For a carriage that slides along a ground steel way, we need the adjustable piece that takes up side play. Datum: the way's outer face.

- The carriage's holder has a wall 4.54 mm from that face. The space between is 15.08 mm high and 152 mm long, with a ledge at the bottom.
- Four M6 flat-ended set screws come through the wall at ±16.5 and ±49.5 mm from the middle, 7.25 mm above the ledge. They must push the piece and also carry it along with the carriage.
- Play is set to about 0.08 mm, with wear to be taken up later.
- Side force: 0.7 kN. Slow hand motion, copper grease, some grit.
- 80 a year.

The gib rubs on ground steel, so it is phosphor bronze. It is a flat strip 152 mm long, as long as the carriage, and 14.5 mm high, which leaves it free under the carriage while it stands on the ledge. The 0.7 kN side force over that face is only 0.3 MPa.

At 4 mm thick it leaves about 0.5 mm in the space for setting and wear. Four dimples in the back, 6.4 mm across and 1.5 mm deep, take the tips of the set screws. They keep the gib from being dragged out endwise, so it needs no other fixing, and 2.5 mm of bronze remains under each tip.

The edges of the sliding face have 0.5 mm chamfers, so they ride over grease and don't scrape it off. The strip is milled from flat and tumbled to take off burrs.

The part in CadQuery (millimetres):

```python
"""Gib. Its sliding face is z = 0; the tips of its screws lie in dimples in its back and carry it along."""

import cadquery as cq

MOUTH = 0.5  # chamfer on the edges of the sliding face
CARRIAGE_L = 152
GIB_T = 4
GIB_H = 14.5
GIB_DIMPLE_D = 6.4
GIB_DIMPLE = 1.5
GIB_SCREW_PITCH = 33
GIB_SCREW_X = [(k - 1.5) * GIB_SCREW_PITCH for k in range(4)]

result = (
    cq.Workplane("XY")
    .box(CARRIAGE_L, GIB_H, GIB_T, centered=(True, True, False))
    .faces("<Z")
    .edges()
    .chamfer(MOUTH)
    .copyWorkplane(cq.Workplane("XY", origin=(0, 0, GIB_T)))
    .pushPoints([(x, 0) for x in GIB_SCREW_X])
    .circle(GIB_DIMPLE_D / 2)
    .cutBlind(-GIB_DIMPLE)
)
```
